- One of two side plates that join a landing leg to a drone's arm.
- Datum: the leg's axis at the underside of its lower block; x outward along the arm, y up. The leg leans 24°, its top toward the hub.
- Arm clamps: two blocks, 7 mm thick, with M3 threads at (-23.5, 45) and (6.5, 45).
- Leg blocks: 34 mm wide, from 0 to 7 mm and from 26 to 38 mm up the leg. Their M3 threads are 12.5 mm either side of the leg's axis, 3.5 and 32 mm up it.
- A 3 mm pin crosses the leg 30.5 mm up and is pulled out by hand.
- Hard landing: the lower block pushes square to the leg with 1.65 kN, shared by both plates.
- 400 a year; low mass matters.

Everything here lies in one plane, so a flat laser-cut plate does the job, and the same plate serves both sides of the leg. The outline runs from the arm clamps down to the leg blocks and turns through 24° on the way.

Two windows save weight, one between the two clamp screws, the other between the two leg blocks. The lower one settles the material. It is 17 mm high and leaves 5 mm of metal at its narrowest side. If both sides shared this plate's 825 N equally, each would bend with 413 N × 8.5 mm = 3.5 N m, about 340 MPa on a 5 × 2.5 mm section. That is over the yield of 6061 (275 MPa) but below that of 7075-T6, so I use 7075, 2.5 mm thick.

The window corners have a 5 mm radius. All seven holes are 3.4 mm, the pin's included.

The part in build123d (millimetres):

```python
"""Leg cheek."""

from build123d import *

CLEAR = {3: 3.4, 4: 4.5, 5: 5.5}
LEG_SPLAY = 24
LEG_R, LEG_DROP = 502.5, 61  # where the leg leaves its guide: out from the centre, down from the arm
RING_R = (479, 509)
SADDLE_SCREW_Z = -16
BLOCK_W, BLOCK_SCREW_X, GUIDE_T = 34, 12.5, 7
SOCKET_Z = 26
SOCKET_T = 12
LEG_PIN_Z = 30.5
PLATE_T = 2.5


def plate(outline, holes, thickness=PLATE_T):
    """A flat plate with holes, {diameter: places}."""
    with BuildPart() as part:
        extrude(outline, amount=thickness, dir=(0, 0, 1))
        for d, places in holes.items():
            with Locations(*places):
                Hole(d / 2)
    return part.part


def on_leg(across, up):
    """A point of the cheek, given across and along the leg."""
    return tuple(Vector(across, up).rotate(Axis.Z, LEG_SPLAY))[:2]


BLOCK_SCREWS = [(s * BLOCK_SCREW_X, z) for z in (GUIDE_T / 2, SOCKET_Z + SOCKET_T / 2) for s in (-1, 1)]
CHEEK_SCREWS = [(r - LEG_R, LEG_DROP + SADDLE_SCREW_Z) for r in RING_R] + [on_leg(*p) for p in BLOCK_SCREWS]
CHEEK_HOLES = {CLEAR[3]: CHEEK_SCREWS + [on_leg(0, LEG_PIN_Z)]}

inner, outer, half = RING_R[0] - LEG_R - 5, RING_R[1] - LEG_R + 5, BLOCK_W / 2 + 1
with BuildSketch() as s:
    Polygon((outer, LEG_DROP + 2), (inner, LEG_DROP + 2), (inner, LEG_DROP - 26), on_leg(-half, SOCKET_Z + SOCKET_T), on_leg(-half, -1.5), on_leg(half, -1.5), (outer, LEG_DROP - 42), align=None)
    fillet(s.vertices(), 2.5)
    with Locations(((inner + outer) / 2, LEG_DROP - 11)):
        RectangleRounded(19, 15, 5, mode=Mode.SUBTRACT)
    with Locations(on_leg(0, (GUIDE_T + SOCKET_Z) / 2)):
        RectangleRounded(26, 17, 5, rotation=LEG_SPLAY, mode=Mode.SUBTRACT)

result = plate(s.sketch, CHEEK_HOLES)
```
